- Needed: 800 a year, two per compressor, one inside each side door. It must damp noise and seal the door against the frame.
- Datum: centre of the door sheet's inner face; x toward the hinge, z up on the right door and down on the left.
- The door is a tray, 1,013 × 876 inside. The frame stands 25 mm behind the sheet all round.
- Two locks at x −465, z ±250. Behind each, a cam 19 wide reaches 40 from the axis and turns through 90°. It lies 27 to 30 mm behind the sheet. Locked, it points away from the hinge and grips behind the post, whose inner edge is at x −494.5.
- A switch magnet, 26 × 40, at x −435, z 0. The switch, 26 × 54, stands opposite in the cabinet; with the door shut it ends 32.5 mm behind the sheet.
- An earth stud with a 14 mm collar at x +430, z +379 on one door and z −379 on the other, because the left door is the right one upside down. Its wire leaves toward the door's middle.
- Two hinge bushes, 8 mm across, stand 4.5 mm into the tray at x +497, one at the top and one at the bottom. The tip of the lower hinge pin reaches 5.9 mm in.
- Warm air with traces of oil.

A single slab can do both jobs if it is thicker than the gap. At 35 mm it is squeezed by 10 mm where it meets the frame, and stays at full thickness between the frame members, where it absorbs sound.

The slab is 1,008 × 871, which leaves 2.5 mm to the tray's walls, so it drops in without bulging. Only the hinge bushes and the lower pin touch it; they dent its edge by 2 and 3.4 mm, which foam takes. It is cut with a band knife, and every opening is made with the same 50 mm bore.

Three overlapping bores at each lock make an opening 90 long, in which the turned cam lies free. Two at the magnet make one 74 long, which clears the switch as well. The earth stud has a bore at the top and at the bottom, centred at z ±365, 14 mm nearer the middle than the stud, so that its wire has room. The pattern is therefore the same either way up, and one part serves both doors.

The cams must also be free to lock. Two bores in line with each lock would hold the turned cam, but between the opening and the post they would leave a ridge of full-thickness foam, 4.5 mm wide and 14.5 mm at the lock's axis, and the cam would have to plough through it. So each lock has three bores, 4 mm nearer the post than its axis, at x −469 and z 230, 250 and 270, and likewise below the middle. That leaves at most 3 mm of foam beside the post, which the cam can brush aside, and the seal keeps its 9.5 mm on the post.

CAD program (OpenSCAD, mm):

```openscad
// Door foam. The posts, base and side rail squeeze it as the door's seal; the holes free the cams, the switch with its magnet and the earth stud.
// The origin is the brief's datum, but y here is the brief's x; the slab's thickness runs toward -x, into the cabinet.

$fn = 96;

SIDES = [1, -1];
CAB_D = 1080;
MID_Y = CAB_D / 2;
PANEL_Z0 = 676;
PANEL_Z1 = 1555;
PANEL_RIM = 30;
PANEL_H = PANEL_Z1 - PANEL_Z0;
FOAM_T = 35;
DOOR_GAP = 2;
DOOR_W = CAB_D - 2 * (PANEL_RIM + DOOR_GAP);
LOCK_Y = 75;
LOCK_SPAN = 500;
LOCK_BORE_Y = LOCK_Y - 4;  // these bores end 0.5 short of the post, so that the cam can swing behind it
SWITCH_Y = 105;
DOOR_EARTH_Y = 970;
DOOR_EARTH_SPAN = 730;
FOAM_HOLE = 50;
FOAM_ROWS = [
    [SWITCH_Y, 12],
    for (k = [-1, 0, 1]) [LOCK_BORE_Y, LOCK_SPAN / 2 + k * 20],
    [DOOR_EARTH_Y, DOOR_EARTH_SPAN / 2]
];
FOAM_HOLES = [for (row = FOAM_ROWS, e = SIDES) [0, row[0] - MID_Y, e * row[1]]];
eps = 0.1;

module foam() {
    difference() {
        translate([-FOAM_T, -(DOOR_W - 8) / 2, -(PANEL_H - 8) / 2])
            cube([FOAM_T, DOOR_W - 8, PANEL_H - 8]);

        for (p = FOAM_HOLES)
            translate(p + [eps, 0, 0])
                rotate([0, -90, 0])
                    cylinder(d = FOAM_HOLE, h = FOAM_T + 2 * eps);
    }
}

foam();
```
